Lowest link on one side of a folding lift in a desk toy. It swings 45° about a fixed foot and is tied to its partner across the box by a stiff tube. Distances run along the link from the foot's axis.

- Foot: an M3 screw at 0, with rings 14 mm across glued to both faces of the link.
- Pivots: 3 mm push rivets at 30 and 60 mm, each also passing through a 3 mm bar with 0.2 mm between them; the rivets grip 6.2 mm in all.
- Tube: two tenons, 3 mm along the link and 7 mm across it, centred at 13.5 and 36.5 mm, glued.
- The floor is 8 mm below the foot's axis.
- Another piece swings round the 60 mm pivot with its face 8 mm from the centre.
- The tube brings up to 2.7 N m of twist into the link.
- Indoors; 200 a year.

Two clearances set the width. The floor and the swinging piece both come within 8 mm of an end pivot, so 7 mm round ends leave 1 mm at each. That makes a bar 14 mm wide and 74 mm long overall. It is laser-cut from 3 mm plywood, which the rivets' grip suits.

Three 3.2 mm holes at 0, 30 and 60 mm take the screw and the rivets with 0.2 mm of play.

The tube's tenons enter mortises of 3.1 × 7.1 mm, which leaves 3.45 mm of wood on each side and 3.35 mm between the second mortise and the middle hole. Set 23 mm apart, they turn 2.7 N m into a pair of forces of about 117 N. On a 3 × 7 mm tenon that is 5.6 MPa of shear, so the joint relies on a full glue line.

The model, in build123d:

```python
"""Foot bar. A scissor bar with two mortises for the tube's webs."""

from build123d import *

PLY = 3  # set to the measured sheet for each batch: the mortises follow it
FIT = 0.1  # glue room of a tenon in its mortise
PLAY = 0.2  # of the screw and the rivets in their holes
PIN = 3
BORE = PIN + PLAY
BAR_WIDE = 14
HOLE_PITCH = 15
HALF_BAR = 2 * HOLE_PITCH
TUBE_AT, TUBE_WIDE, TUBE_TENON = 25, 26, 7  # from the foot to its middle, its size along the bar, and its tenons' size across the bar


def bar(long, holes):
    """A round-ended bar along x from its first hole."""
    with BuildPart() as strip:
        with BuildSketch():
            with Locations((long / 2, 0)):
                SlotCenterToCenter(long, BAR_WIDE)
            with Locations([(x, 0) for x in holes]):
                Circle(BORE / 2, mode=Mode.SUBTRACT)
        extrude(amount=PLY)
    return strip.part


with BuildPart() as strip:
    add(bar(2 * HALF_BAR, (0, HALF_BAR, 2 * HALF_BAR)))
    with BuildSketch():
        with Locations((TUBE_AT, 0)), GridLocations(TUBE_WIDE - PLY, 0, 2, 1):
            Rectangle(PLY + FIT, TUBE_TENON + FIT)
    extrude(amount=PLY, mode=Mode.SUBTRACT)

result = strip.part
```
